For roll control a drone's upper left wing needs a small hinged trailing edge that swings 25° each way. Use the hinge line as datum, with x measured outward from the drone's middle.

The wing's end ribs face each other at x = 317 and 428 mm. Each takes a 2 mm steel pin on the hinge line, pushed in through the rib from its far side once your part is in place, then glued to the rib; it stands up to 10 mm into your space. The foam wing ends 5.5 mm ahead of the line; near the servo's wire its top edge there lies 5.3 mm above the line. The wing's trailing edge, which yours should continue, is 31 mm behind the line and its middle 0.7 mm above it.

A servo pulls and pushes through a 2 mm wire at x = 350 to 352. The wire must pivot 13 mm straight above the hinge line, so that your horn stays parallel to the servo's arm. At stall the servo gives 0.5 N m; the air load is near 1 N. Outdoor use, dry. Yearly need: 24.

The wire's pull at stall, 0.5 N m / 13 mm = 38 N, is far more than the air load, so the horn has to be one piece with the surface. Printing in PA12 gives horn, hinge bores and hollow section together.

The section is a wedge: a round nose of 4.3 mm radius on the hinge line, running to 1.6 mm at the trailing edge 31 mm behind. Because the nose is round about the hinge, its 1.2 mm gap to the foam stays the same at every angle. The horn's gap does not. With the surface 25° up, the foam's top edge lies 5.5 cos 25° - 5.3 sin 25° = 2.7 mm ahead of the horn's middle line. A front edge 2.5 mm ahead would leave only 0.2 mm, which the bores' play and the print's scatter can use up. So the horn's front edge lies 1.5 mm ahead, which leaves 1.2 mm. The length is 110.2 mm, which leaves 0.4 mm at each rib.

A cavity behind the hinge saves weight. It is open at both ends, so the powder comes out.

The hinge bores are 2.25 mm across and reach 11 mm in from the ribs, enough for the pins. The horn is 2 mm thick with a broad root, and ends in a 6 mm eye with a 2.2 mm hole for the wire.

The model, in CadQuery:

```python
"""Elevon left. About its hinge line."""

import math
import cadquery as cq

PLAY = 0.2
ROD_D = 2
UPPER_Z = 316
UPPER_X = (92, 434)
UPPER_TRAIL = 966
UPPER_RISE = 5.5
UPPER_FOLD = 307
OUTER_RIB = 10
TIP_RIB = 6
ELEVON_Y = 935
ELEVON_Z = 321.8
ELEVON_R = 4.3
WING_ARM = 13
ELEVON_SERVO_X = 348
Z = cq.Vector(0, 0, 1)


def link(x, a, ra, b, rb):
    """Two circles and the tangents between them."""
    a, b = cq.Vector(*a), cq.Vector(*b)
    along = (b - a).normalized()
    lean = (ra - rb) / (b - a).Length
    left, right = (along * lean + Z.cross(along) * (s * math.sqrt(1 - lean**2)) for s in (1, -1))
    start, end = a + left * ra, b + right * rb
    return (
        cq.Workplane("YZ", origin=(x, 0, 0))
        .moveTo(start.x, start.y)
        .threePointArc(a - along * ra, a + right * ra)
        .lineTo(end.x, end.y)
        .threePointArc(b + along * rb, b + left * rb)
        .close()
    )


x0, x1 = UPPER_FOLD + OUTER_RIB, UPPER_X[1] - TIP_RIB
tail, drop = UPPER_TRAIL - ELEVON_Y, UPPER_Z + UPPER_RISE + 1 - ELEVON_Z

surface = link(x0 + 0.4, (0, 0), ELEVON_R, (tail - 0.8, drop), 0.8).extrude(x1 - x0 - 0.8)
surface = surface.cut(link(x0, (7, 0), 2.5, (17, drop / 2), 1.3).extrude(x1 - x0))

arm_plane = cq.Workplane("YZ", origin=(ELEVON_SERVO_X + 2, 0, 0))
arm = (
    arm_plane
    .polyline([(-1.5, 3), (-1.5, WING_ARM), (2.6, WING_ARM + 1), (12, 2.4), (4, 3.2)])
    .close()
    .extrude(2)
)  # its front edge clears the foam by 1.2 at 25 degrees up
arm = arm.union(arm_plane.center(0, WING_ARM).circle(6 / 2).extrude(2, combine=False))
rod_hole = (
    cq.Workplane("YZ", origin=(ELEVON_SERVO_X + 2, 0, WING_ARM))
    .circle((ROD_D + PLAY) / 2)
    .extrude(2)
)
surface = surface.union(arm).cut(rod_hole)

surface = surface.cut(cq.Workplane("YZ", origin=(x0, 0, 0)).circle(2.25 / 2).extrude(11))
surface = surface.cut(cq.Workplane("YZ", origin=(x1, 0, 0)).circle(2.25 / 2).extrude(-11))

result = surface
```
